This plate hangs 30 mm under an analyzer's deck and carries two rack-driven slides; 150 a year. Positions are in mm from the carousel axis; frame B is turned +36°.
- Deck posts, M3: (-259,40) (-214,-45) (-143,40) (-14,43) (16,-48) (87,164) (185,23).
- Bearing housing, 30 diameter: (0,0).
- 12 mm rails along y 0, M3: x -221 to -96 at 25 pitch; B x 86.5, 111.5, 136.5.
- NEMA 17 slide motors, 20 N at the rack: (-123.5,-37); B (60,37).
- Rail stop pins, 3 mm: (-263.85,7.5) (-90.15,7.5); B (27.65,-7.5) (154.35,-7.5).
- Home switches, M3 at y ±9.5: (-224.5,30); B (23,-30).
- Belt motor posts: 28 x 56 rectangle, centred 99.2 out at 144°, turned with it.
- M3: gutter guide (-261,30) (-133,30); lamp B (119,-66) (141,-66); detector board (34,140) (68,140).
- Drips fall at x -251 to -103, y 12.
- Driver access: (-246,38) (-196,38).

Almost everything here is a hole in one plane, so the plate is laser cut from 5052 sheet. At 4 mm it gives an M3 thread eight turns, enough to screw rails, switches and lamp straight in without nuts.

The laser cuts the outline and the clearance holes. Threads and close fits are drilled or reamed in a jig afterwards. Each slide motor's 22 mm pilot sits in a 22.05 mm hole, because its place sets the gear mesh. The four stop pins press into 2.98 mm holes; each rail is laid against its pair, so no one has to measure its line.

A window of 152 x 9 mm lets drips fall through to whatever catches them, instead of spreading among the drives. The housing passes with 0.3 mm of play. Two 8 mm holes admit a screwdriver. The outline follows the drives, with 6 mm corners.

The model, in FreeCAD:

```python
"""Drive plate. Its top is z = 0; the carousel axis, the brief's datum, stands at x 21, y -54."""

import FreeCAD as App
import Part
from FreeCAD import Vector

CLEAR = {3: 3.4, 4: 4.5}
HUB_X, HUB_Y = 21, -54
POCKETS = 10
STEP = 360 / POCKETS
READER_ANGLE = STEP
CELL_L = 24
HOUSING_D = 30
BELT_ANGLE = 144
BELT_C = 99.18
TENSION_POSTS = (28, 56)
PLATE_T = 4
PLATE_OUTLINE = [(-250, -122), (52, -122), (76, -76), (160, -52), (215, -45), (215, -15), (162, 23), (122, 78), (122, 122), (55, 122), (-20, 55), (-100, 55), (-150, 0), (-250, 0)]
PLATE_POSTS = [(-238, -14), (-193, -99), (-122, -14), (7, -11), (37, -102), (108, 110), (206, -31)]
SPILL_X, SPILL_W = (-231, -79), 9
GUTTER_SCREWS = [(-240, -24), (-112, -24)]
MOTOR_PITCH = 31
MOTOR_PILOT = 22
RAIL_W = 12
RAIL_PITCH = 25
RAIL_FIRST = -2.5
BLOCK = (34.7, 27, 13)
FLAG_AT = (22, 30)
VANE = (8, 2.5, 7)
OVERRUN, HOME_EDGE = 1.5, 1  # each vane shades its switch from the stop behind home to 1 before home
STOP_D, STOP_HOLE, PILOT_HOLE = 3, 2.98, MOTOR_PILOT + 0.05
RACK_W = 10
RACK_BACK = -18
MODULE = 1
PINION_TEETH = 20
PINION_R = MODULE * PINION_TEETH / 2
RACK_LINE = RACK_BACK - RACK_W + MODULE
FEED_TRAVEL = 133
EJECT_TRAVEL = 86
FEED_RAIL = 180
EJECT_RAIL = 130
FEED_PINION, EJECT_PINION = 120, 74
BLADE_OUT = 16
PUSHER_Y = 12
PRONG_PARK = 64
SENSOR_EARS = 19
ENTRY_X = -214.5
GUIDE_SCREWS = [(-246, 38), (-196, 38)]
BEAM_X = 130
LAMP_SCREWS = [(BEAM_X + x, -66) for x in (-11, 11)]
BOARD_INSET = 5
DETECTOR_BOARD, DETECTOR_AT = (44, 30), (72, 86)


def grid(pitch, at=(0, 0)):
    """The four corners of a rectangle."""
    return [(at[0] + i * pitch[0] / 2, at[1] + j * pitch[1] / 2) for i in (-1, 1) for j in (-1, 1)]


def frame_at(x, y, angle=0):
    """A frame in the plate's top, turned about z."""
    return App.Placement(Vector(x, y, 0), App.Rotation(Vector(0, 0, 1), angle))


def station(angle):
    return frame_at(HUB_X, HUB_Y, angle)


def plan(frame, points):
    """Where points of a frame lie, seen from above."""
    return [frame.multVec(Vector(*p)) for p in points]


HUB = station(0)
READER = station(READER_ANGLE)
FEED = frame_at(HUB_X + ENTRY_X - CELL_L / 2 - 1 - BLADE_OUT, HUB_Y)
EJECT = station(READER_ANGLE) * frame_at(PRONG_PARK - BLADE_OUT + EJECT_TRAVEL, 0, 180)
FORK_AT = EJECT * frame_at(EJECT_TRAVEL, 0)
PINION_Y = RACK_LINE - PINION_R
PINIONS = [FEED * frame_at(FEED_PINION, PINION_Y), EJECT * frame_at(EJECT_PINION, PINION_Y)]
TENSION = station(BELT_ANGLE) * frame_at(BELT_C, 0)
GUTTER_Y = HUB_Y + PUSHER_Y
DETECTOR_HOLES = [(s * (DETECTOR_BOARD[0] / 2 - BOARD_INSET), 0) for s in (-1, 1)]
MOTOR_HOLES = grid((MOTOR_PITCH, MOTOR_PITCH))
EAR_HOLES = [(0, s * SENSOR_EARS / 2) for s in (-1, 1)]
SLIDE_HOMES = [at * frame_at(FLAG_AT[0] + s * (VANE[0] / 2 - HOME_EDGE), FLAG_AT[1]) for at, s in ((FEED, -1), (FORK_AT, 1))]
STOP_X = BLOCK[0] / 2 + OVERRUN + STOP_D / 2
STOPS = [at * frame_at(x, (RAIL_W + STOP_D) / 2) for at, travel in ((FEED, FEED_TRAVEL), (EJECT, EJECT_TRAVEL)) for x in (-STOP_X, travel + STOP_X)]  # each rail is laid against its two stops


def rail_holes(length, block_at=None):
    """The rail's holes; with block_at, those that the parked block leaves free for a screw."""
    row = [RAIL_FIRST + k * RAIL_PITCH for k in range(length // RAIL_PITCH)]
    return [(x, 0) for x in row if block_at is None or abs(x - block_at) > BLOCK[0] / 2 + 4]


FEED_RAIL_SCREWS, EJECT_RAIL_SCREWS = rail_holes(FEED_RAIL, 0), rail_holes(EJECT_RAIL, EJECT_TRAVEL)


def holes(places, d, depth):
    """Holes that run from each place down its -z."""
    return [Part.makeCylinder(d / 2, depth, Vector(*p), Vector(0, 0, -1)) for p in places]


def round_corners(solid, radius):
    """Fillets on all upright edges."""
    upright = [e for e in solid.Edges if abs(e.Vertexes[0].Z - e.Vertexes[-1].Z) > 0.001]
    return solid.makeFillet(radius, upright)


def outline(points, radius, depth):
    """A polygon with rounded corners, from z = 0 down."""
    corners = [Vector(x, y, -depth) for x, y in points]
    face = Part.Face(Part.makePolygon(corners + corners[:1]))
    return round_corners(face.extrude(Vector(0, 0, depth)), radius)


def window(at, size, radius, depth):
    """A rounded opening, from z = 0 down."""
    corner = Vector(at[0] - size[0] / 2, at[1] - size[1] / 2, -depth)
    return round_corners(Part.makeBox(size[0], size[1], depth, corner), radius)


drive = outline(PLATE_OUTLINE, 6, PLATE_T)
cuts = [window((sum(SPILL_X) / 2, GUTTER_Y), (SPILL_X[1] - SPILL_X[0], SPILL_W), 4, PLATE_T)]  # drips from above fall on through this into the gutter
cuts += holes([(HUB_X, HUB_Y)], HOUSING_D + 0.3, PLATE_T)
cuts += holes(plan(HUB, GUIDE_SCREWS), 8, PLATE_T)  # for the driver
cuts += holes([at.Base for at in PINIONS], PILOT_HOLE, PLATE_T)
cuts += holes([at.Base for at in STOPS], STOP_HOLE, PLATE_T)
plain = PLATE_POSTS + plan(TENSION, grid(TENSION_POSTS)) + plan(frame_at(*DETECTOR_AT), DETECTOR_HOLES) + [p for at in PINIONS for p in plan(at, MOTOR_HOLES)]
cuts += holes(plain, CLEAR[3], PLATE_T)
threads = plan(FEED, FEED_RAIL_SCREWS) + plan(EJECT, EJECT_RAIL_SCREWS) + plan(READER, LAMP_SCREWS) + GUTTER_SCREWS + [p for at in SLIDE_HOMES for p in plan(at, EAR_HOLES)]
cuts += holes(threads, 3, PLATE_T)

result = drive.cut(cuts)
Part.show(result)
```
